- Keeps the rear edge of a conveyor belt from lifting, and small parts from falling behind it. One is needed near each end of the belt.
- It sits on the top edge of a side plate 10 mm thick. The plate has two M3 threads in the middle of its thickness, 80 mm apart.
- The belt's edge runs 2 mm beyond the plate's inner face, and its top is 1 mm below the plate's top edge.
- A picking tool and parts pass close above, so nothing may stand up from it.
- The belt and loose parts rub against it. Dry, indoors.
- 240 a year, two per conveyor.

A flat strip is enough, since the plate's top already lies 1 mm above the belt. The strip is 14 mm wide: 10 mm on the plate and 4 mm beyond it, so it covers the belt's edge by 2 mm and takes little of its width.

It is laser-cut from stainless 304, which needs no coating that a belt could rub off, and tumbled so that its edges don't scratch the belt.

Nothing may stand up, so the M3 screws are countersunk. Their heads need (6.7 - 3.4) / 2 = 1.65 mm of depth, so 2 mm sheet just takes them. At 150 mm long, the strip reaches past both screws. They sit off its middle, at -24 and +56 mm.

The model, in FreeCAD:

```python
"""Belt guide."""

import FreeCAD as App
import Part
from FreeCAD import Vector

RAIL_T = 10
GUIDE = (150, 14, 2)
GUIDE_SCREWS = (-24, 56)
CLEAR = {2.5: 2.9, 3: 3.4, 4: 4.5, 5: 5.5, 6: 6.6, 8: 9}
SINK_D = {3: 6.7, 5: 11.2}

length, width, t = GUIDE
guide = Part.makeBox(width, length, t, Vector(0, -length / 2, 0))
sink_r = SINK_D[3] / 2
for y in GUIDE_SCREWS:
    hole = Part.makeCylinder(CLEAR[3] / 2, t + 2, Vector(RAIL_T / 2, y, -1))
    # 90 degree countersink: as deep to its tip as its radius
    sink = Part.makeCone(0, sink_r, sink_r, Vector(RAIL_T / 2, y, t - sink_r))
    guide = guide.cut(hole).cut(sink)

result = guide
Part.show(result)
```
